This plate carries a 92 kg cleaning robot. Datum: floor under the drive axle, x left, y back. Underside at z 100.

Threads at (x, y):
- M6: three castors, 52 mm squares about (±96, −58) and (0, 245); arm brackets (±180, −84/−66); spring studs (±180, 52), (0, 70)
- M5: nose frame (±84, −108/−78); uprights (±250, 108/164/220); battery tray (±103, 175/265); battery box (±140, 175/265)
- M4: carrier pivots (±127.7, 11/29); pump (207, 126/218); valve (170, 178/222)

Passing through: swaying 38 mm hose (0, 122); lift fork, 30 × 32 (−212, 122); grommets for 42 mm (−176, 204) and 24 mm holes (±146, −96).

Keep clear of tyres (x beyond ±202.5, y ±85), rising axles with their nuts and torque plates (beyond ±150, y −21 to 12), and lift links that dip to z 106.5 at (±101 to 110, −118).

Room: x ±265, y −120 to 290. Splashed. 2,000 a year.

The plate has to give 45 threads in one plane and let wheels, hose and lift pass. A flat laser-cut blank does that without a bend, and the holes are drilled and tapped in a jig.

I take 6 mm S235. An M6 thread then has six full turns in the plate itself, so no nuts have to be held behind it. Powder coating keeps off the splashes.

The outline follows the moving parts. Beside the tyres the edge stands at x 199.5, 3 mm from the rubber. A deeper notch to x 147 and y ±24 lets axle, nut and torque plate rise; the torque plate comes nearest, to just under 3 mm from the front edge of the notch. Behind the wheels the plate widens to x 258 to carry the uprights' feet. Small notches at the front edge give the lift links air, since they would pass only 0.5 mm above the plate.

The hose gets a 60 mm hole, so it can sway as the squeegee lifts, and the lift fork a 40 × 44 mm window. Inner corners are rounded.

The model, in FreeCAD:

```python
"""Base plate."""

import math
import FreeCAD as App
import Part
from FreeCAD import Vector

SIDES = (1, -1)  # left, right
BASE_Z, BASE_T, BASE_FRONT, BASE_BACK = 100, 6, -118, 280
UPRIGHT_X = 238
NOSE_FRAME_X = 100
BOX_HALF = 127
TRAY_HALF = 90
WHEEL_LEAD = (146, -96)
WHEEL_W = 45
TRACK = 450
ARM_X = 180
ARM_W = 28
ARM_PIVOT = (-75, 72)
AXLE_NUT = (24, 8)
TORQUE_T = 6
SPRING_Y = 52
CASTORS_AT = [(96, -58), (-96, -58), (0, 245)]  # the body stands on these three
CASTOR_HOLES = 26
LINK_Y = -95
CLEVIS_PIN = 18
CLEVIS_HOLES = 9
SQUEEGEE_Y = 122
CARRIER_PIVOT = (20, BASE_Z - CLEVIS_PIN)
CARRIER_ARM_X = 120
CARRIER_SPRING_Y = 70
REAR_LIFT_AT = (-212, 122)
EXHAUST_AT = (-176, 204)
PUMP_AT, VALVE_AT = (207, 172), (170, 200)
LEAD_HOLES = {"large": (24, BASE_T), "hose": (42, BASE_T)}  # diameter and plate of each grommet


def outline(z, corners):
    """A closed face at height z through corners (u, v) or (u, v, radius)."""
    spots, ends = [Vector(c[0], c[1], z) for c in corners], []
    for k, here in enumerate(spots):
        radius = corners[k][2] if len(corners[k]) > 2 else 0
        if radius:
            back = (spots[k - 1] - here).normalize()
            on = (spots[(k + 1) % len(spots)] - here).normalize()
            half = back.getAngle(on) / 2
            middle = here + (back + on).normalize() * (radius / math.sin(half) - radius)
            ends.append([here + back * (radius / math.tan(half)), middle, here + on * (radius / math.tan(half))])
        else:
            ends.append([here])
    edges = []
    for here, after in zip(ends, ends[1:] + ends[:1]):
        if len(here) == 3:
            edges.append(Part.Arc(*here).toShape())
        if (after[0] - here[-1]).Length > 1e-6:
            edges.append(Part.LineSegment(here[-1], after[0]).toShape())
    return Part.Face(Part.Wire(edges))


def oblong(u, v, width, height, radius=0):
    """Corners of a rectangle about (u, v)."""
    return [(u + a * width / 2, v + b * height / 2, radius) for a, b in ((-1, -1), (1, -1), (1, 1), (-1, 1))]


def both(half):
    """Corners of a symmetric outline from those with u >= 0."""
    return [*half, *[(-c[0], *c[1:]) for c in reversed(half) if c[0]]]


def slab(z, corners, depth):
    return outline(z, corners).extrude(Vector(0, 0, depth))


def rods(places, d, length=BASE_T):
    """Upright cylinders from the underside of the plate at each (x, y)."""
    return [Part.makeCylinder(d / 2, length, Vector(x, y, BASE_Z)) for x, y in places]


def pair(*places):
    """Each place on the left and on the right."""
    return [(s * p[0], *p[1:]) for s in SIDES for p in places]


TORQUE_X = ARM_X - ARM_W / 2 - TORQUE_T
AXLE_END = TORQUE_X - AXLE_NUT[1] - 2
FIXINGS = {
    "castor": [(u, v) for at in CASTORS_AT for u, v, _ in oblong(*at, 2 * CASTOR_HOLES, 2 * CASTOR_HOLES)],
    "arm bracket": pair(*[(ARM_X, ARM_PIVOT[0] + s * 9) for s in SIDES]),
    "nose frame": pair((84, -108), (84, -78)),
    "upright": pair(*[(UPRIGHT_X + 12, y) for y in (108, 164, 220)]),
    "battery tray": pair(*[(TRAY_HALF + 13, y) for y in (175, 265)]),
    "battery box": pair(*[(BOX_HALF + 13, y) for y in (175, 265)]),
    "pump": [*[(PUMP_AT[0], PUMP_AT[1] + s * 46) for s in SIDES], *[(VALVE_AT[0], VALVE_AT[1] + s * 22) for s in SIDES]],
    "carrier pivot": pair(*[(CARRIER_ARM_X + 7.7, CARRIER_PIVOT[0] + s * CLEVIS_HOLES) for s in SIDES]),
}

bay = TRACK / 2 - WHEEL_W / 2 - 3
notch = [(NOSE_FRAME_X, BASE_FRONT, 2), (NOSE_FRAME_X, LINK_Y - 11, 3), (NOSE_FRAME_X + 12, LINK_Y - 11, 3), (NOSE_FRAME_X + 12, BASE_FRONT, 2)]  # under the lower link
plate = slab(BASE_Z, both([*notch, (bay, BASE_FRONT, 8), (bay, -24, 3), (AXLE_END - 3, -24, 6), (AXLE_END - 3, 24, 6), (bay, 24, 3), (bay, 95, 8),
                           (UPRIGHT_X + 20, 95, 6), (UPRIGHT_X + 20, 232, 6), (222, 240, 10), (190, BASE_BACK, 20)]), BASE_T)

cuts = rods([(0, SQUEEGEE_Y + 4)], 60)  # suction hose
cuts.append(slab(BASE_Z, oblong(REAR_LIFT_AT[0], REAR_LIFT_AT[1] + 2, 40, 44, 6), BASE_T))
cuts += rods([*pair((ARM_X, SPRING_Y)), (0, CARRIER_SPRING_Y)], 6)
cuts += rods([EXHAUST_AT], *LEAD_HOLES["hose"])
cuts += rods(pair(WHEEL_LEAD), *LEAD_HOLES["large"])
for fixing, d in (("castor", 6), ("arm bracket", 6), ("nose frame", 5), ("upright", 5), ("battery tray", 5), ("battery box", 5), ("pump", 4), ("carrier pivot", 4)):
    cuts += rods(FIXINGS[fixing], d)

result = plate.cut(cuts)
Part.show(result)
```
